- What it does: closes the magnetic circuit behind the magnets of a small outrunner motor, and ties them in as they spin.
- Magnets: twelve, bonded inside. Each is 3 mm tall and 23 degrees wide, with faces at radii of 5.65 and 6.13 mm. Expect about 1 T in the air gap.
- Rotor bell: sits on top with a 13.5 mm rim. Its 12.26 mm spigot and magnet spacers reach 1.3 mm down inside, and are bonded.
- Height: the magnets' tops lie 0.5 mm below the bell's rim face.
- Speed: up to 67,200 rpm (8,000 rpm per volt on a full 8.4 V pack, propeller off), so it must run true and stay light.
- Room: 15 mm across.
- Indoor air, handled by pupils. Yearly need: 2,000.

This part has to conduct flux, so it is steel, and a free-cutting grade suits a thin ring turned in quantity. It is turned and bored in one chucking from tube, which keeps inside and outside concentric, then parted off and blackened against rust.

The bore is 12.3 mm, 0.04 mm over the spigot and the magnets for the bond. The outside matches the bell's rim at 13.5 mm, which leaves a 0.6 mm wall.

Half of each magnet's flux turns along that wall: 1 T x 2.27 x 3 / 2, over 0.6 x 3.6 mm, is about 1.6 T. The steel carries that, and a thicker wall would mainly add mass at the rim.

The height of 3.6 mm covers the magnets with 0.1 mm below and 0.5 mm above. A 0.1 mm chamfer at the top of the bore leads the spigot in.

The part in build123d (millimetres):

```python
"""Flux ring."""

from build123d import *

CAN_D = 13.5
CAN_H = 3.6
CAN_BORE = 12.3                                           # a wall of 0.6 carries the magnets' flux under 1.7 T
LEAD_IN = 0.1
UP = (Align.CENTER, Align.CENTER, Align.MIN)

with BuildPart() as part:
    Cylinder(CAN_D / 2, CAN_H, align=UP)
    Hole(CAN_BORE / 2)
    chamfer(part.edges().filter_by(GeomType.CIRCLE).group_by(SortBy.RADIUS)[0].sort_by(Axis.Z)[-1], LEAD_IN)

result = part.part
```
